When an outrigger beam is stowed, the open end of its box shows hoses and the jack. We want a shield on the end of the beam that closes this off from mud and travels out with the beam.

Measure from the beam's end face, inwards, and from the beam's top, upwards.
- The beam is a 150 × 350 mm tube, 84 mm to one side of the box's middle.
- The box ends in two upright ears, 358 mm apart over their outer faces. Stowed, their edges stand upright 3 mm in, as far as 8 mm up, then slope to 255 mm in and 153 mm up. Stay clear of them by 2 mm or more.
- The stowed foot pad's top is 486 mm below the beam's top, and the pad reaches 10 mm past the end face.

Someone will stand on it: 1.5 kN at its inner edge. Four a crane, 600 a year.

One strip of 8 mm S235, folded once by about 60° and welded to the beam's end, does the job. Two plates would need a seam along the corner that takes the most bending.

It is 358 mm wide, the same as the box over its ears, and centred on the box rather than the beam. The upright part lies on the end face and reaches down to 15 mm above the stowed pad. The sloping part runs parallel to the ears, 6 to 7 mm clear of them.

A man on the inner edge stands 248 mm from the fold: 1.5 kN × 248 mm over 3,800 mm³ is about 97 MPa. The stress is higher where the sheet leaves the 150 mm wide beam, so that spot has to be tested. The inside radius is 12 mm, 1.5 thicknesses. Paint finishes it.

CAD program (FreeCAD, mm):

```python
"""Beam cover.

x = 0 is the box's middle, y = 0 the crane's middle and z = 0 the ground.
The beam's end face is at y = -1075, with inwards to +y, and its top is at z = 766.5.
"""

import math

import FreeCAD as App
import Part
from FreeCAD import Vector

BEND = 1.5  # inside radius of a fold, in thicknesses
BOX_T = 15
DIVIDER_T = 8
BEAM_W = 150
BEAM_NOSE = 1075
SLOT = BEAM_W + 10
BOX_IN = SLOT + DIVIDER_T / 2
COVER_T, COVER_LOW = 8, 295

y = BEAM_NOSE + COVER_T
width = 2 * (BOX_IN + BOX_T)

top, fold = (-835, 928), (-y, 786)
slope = math.atan2(top[1] - fold[1], top[0] - fold[0])

# the inside of the sheet, one thickness in from its outside
inner_top = (top[0] + COVER_T * math.sin(slope), top[1] - COVER_T * math.cos(slope))
inner_fold = (
    fold[0] + COVER_T,
    fold[1] + COVER_T * math.tan(slope) - COVER_T / math.cos(slope),
)


def edge_at(shape, point):
    middle = Vector(0, *point)
    return min(shape.Edges, key=lambda e: e.CenterOfMass.distanceToPoint(middle))


profile = [top, fold, (-y, COVER_LOW), (-y + COVER_T, COVER_LOW), inner_fold, inner_top, top]
wire = Part.makePolygon([Vector(-width / 2, *point) for point in profile])
result = Part.Face(wire).extrude(Vector(width, 0, 0))
result = result.makeFillet((BEND + 1) * COVER_T, [edge_at(result, fold)])
result = result.makeFillet(BEND * COVER_T, [edge_at(result, inner_fold)])

Part.show(result)
```
